- Links a slider inside a hollow arm to a liquid nozzle that hangs beside the arm.
- Datum: nozzle's axis, underside of the arm (z = 0), y to the rear.
- Arm: its near side is at x = −16 mm. A 9 mm slot along its underside is centred at x = −32 mm. Nothing may rub on the arm.
- Slider, of acetal, above the slot: underside at z = 2.4 mm; groove 8.1 mm wide along the arm, floor at z = 3.4 mm, open to the front, with a round rear end at y = 8.55 mm; M3 inserts, pressed in from below, at x = −32, y = −2 and 5 mm.
- Nozzle: 11.95 mm stem from z = −4 to 6.5 mm, with a 14 mm collar on top. It is held by an M3 thumbscrew from the right at z = −0.5 mm and must lift out easily.
- Needle guard: fixed to a face at y = 9 mm by two M3 screws at x = ±9, z = 2.5 mm; its lower part begins at z = −12.5 mm.
- Load: 2.5 N down at the nozzle; 34 N along the arm or 56 N across it if the needle is caught, at its end at z = −41 mm.
- Solvent drips. 300 a year.

A needle that catches turns the bracket about its screws with 34 N × 32 mm = 1.1 N m. Two M3 screws 7 mm apart should not take that alone, so a key of 14 × 8 mm rises through the arm's slot into the slider's groove to carry it.

The key enters the acetal by 3 mm. Its straight flanks are 6 mm long and bear on half their length each, so a uniform pressure is 1090 / (3 × 3 × 3) = 40 MPa. If it rises steadily from the flanks' middle to their ends, it peaks at 1.5 × 40 = 60 MPa, and acetal yields at about 65 MPa. In a groove only 1 mm deep, as the brief gives it, even a uniform pressure would be 1090 / (3 × 1 × 3) = 121 MPa: the groove would be dented, and the bracket would turn until the screws stop it. The slider's designer is therefore asked to move the groove's floor up 2 mm, to z = 5.4 mm, and the inserts with it. The key's top is drawn to that height, and the screws are 14 mm long, which takes them 4.6 mm into the inserts. The bracket must not be made until the slider's change is agreed: in the groove of the brief, the key would still enter the acetal by only 1 mm, and the nozzle would hang 2 mm too low.

The bracket is milled from aluminium and anodised black. A tongue 3.5 mm thick passes under the arm, and a block 10.5 mm high stands beside it; both stay 0.5 mm off the arm. Beside the key, 2.5 N bends the tongue with 2.5 × 28 / (18 × 3.5² / 6) = 1.9 MPa. A needle caught across the arm bends it with 56 × 39 / (18 × 3.5² / 6) = 59 MPa, still far below the 275 MPa or so at which 6061-T6 yields. It also tips the key about its edge, 4 mm from the screws, and pulls each screw with 56 × 46 / 4 / 2 = 320 N. That draws the slider's inserts out the way they were pressed in, and whether the acetal holds them is still to be tested.

The nozzle drops into a 12 mm bore until its collar rests on top. The thumbscrew's thread would leave a burr where it breaks into that bore, and the burr would score the nozzle. A 4 mm relief hole at the bore's edge keeps it away. Two M3 threads in the rear face take the guard.

The part in CadQuery (millimetres):

```python
"""Head bracket."""

from math import radians, tan
import cadquery as cq

CLEAR = {2.5: 2.9, 3: 3.4, 4: 4.5, 5: 5.5}
PITCH = {2.5: 0.45, 3: 0.5, 4: 0.7, 5: 0.8, 6: 1.0}
LEAD_IN = 0.3
RACK_X = 4
COLUMNS = 8
COLUMN_PITCH = 30
COLUMN_X = [(k - (COLUMNS - 1) / 2) * COLUMN_PITCH for k in range(COLUMNS)]
ARM_X = -133
ARM_W = 32
ARM_H = 21
ARM_WALL = 2
NOZZLE_X = RACK_X + COLUMN_X[0] - ARM_X
HEAD_D, HEAD_TOP, HEAD_BOTTOM, HEAD_RIGHT = 18, 6.5, -4, 13
TONGUE_GAP, BLOCK_SCREW_GAP, BLOCK_SCREW_Z, THUMB_Z = 0.5, 18, 2.5, -0.5
KEY_Y = 1.5
TONGUE_KEY = (14, 8)
KEY_DEPTH = 3  # in the slider's groove; at 1, a caught needle would dent the acetal
HEAD_SCREW_GAP = 7
NOZZLE_D = 12


def about(half, middle=0):
    return middle - half, middle + half


def tapped(x, y, z, d, depth):
    """The cutter for a blind thread into a rear face, drilled three pitches deeper."""
    thread_r, drill_r = d / 2, (d - PITCH[d]) / 2
    drill_end = y - depth - 3 * PITCH[d]
    return (
        cq.Workplane("XY", origin=(x, 0, z))
        .moveTo(0, y)
        .lineTo(thread_r, y)
        .lineTo(thread_r, y - depth)
        .lineTo(drill_r, y - depth)
        .lineTo(drill_r, drill_end)
        .lineTo(0, drill_end - drill_r / tan(radians(59)))
        .close()
        .revolve(360, (0, 0), (0, 1))
    )


ROOM_Z = (ARM_WALL, ARM_H - ARM_WALL)
SLIDER_Z = (ROOM_Z[0] + 0.4, 17)
KEY_FLOOR = SLIDER_Z[0] + KEY_DEPTH
KEY_AT = -NOZZLE_X
BURR_X, BURR_D = 4.8, 4

side = ARM_W / 2 + TONGUE_GAP - NOZZLE_X
bracket = (
    cq.Workplane("XZ")
    .polyline([
        (KEY_AT - 5.5, HEAD_BOTTOM),
        (HEAD_RIGHT, HEAD_BOTTOM),
        (HEAD_RIGHT, HEAD_TOP),
        (side, HEAD_TOP),
        (side, -TONGUE_GAP),
        (KEY_AT - 5.5, -TONGUE_GAP),
    ])
    .close()
    .extrude(HEAD_D / 2, both=True)
)

# reaches the slider through the arm's slot
key = (
    cq.Workplane("XY", origin=(KEY_AT, KEY_Y, -TONGUE_GAP))
    .slot2D(*TONGUE_KEY, angle=90)
    .extrude(TONGUE_GAP + KEY_FLOOR)
)

bracket = (
    bracket.union(key)
    .copyWorkplane(cq.Workplane("XY", origin=(0, 0, HEAD_TOP)))
    .pushPoints([(0, 0)])
    .cskHole(NOZZLE_D, NOZZLE_D + 2 * LEAD_IN, 90)
    .pushPoints([(BURR_X, 0)])
    .hole(BURR_D)  # keeps the thread's burr off the nozzle
    .pushPoints([(KEY_AT, y) for y in about(HEAD_SCREW_GAP / 2, KEY_Y)])
    .hole(CLEAR[3])
    .copyWorkplane(cq.Workplane("YZ", origin=(HEAD_RIGHT, 0, 0)))
    .pushPoints([(0, THUMB_Z)])
    .hole(3, HEAD_RIGHT)
)
for x in about(BLOCK_SCREW_GAP / 2):
    bracket = bracket.cut(tapped(x, HEAD_D / 2, BLOCK_SCREW_Z, 3, 5))

result = bracket
```
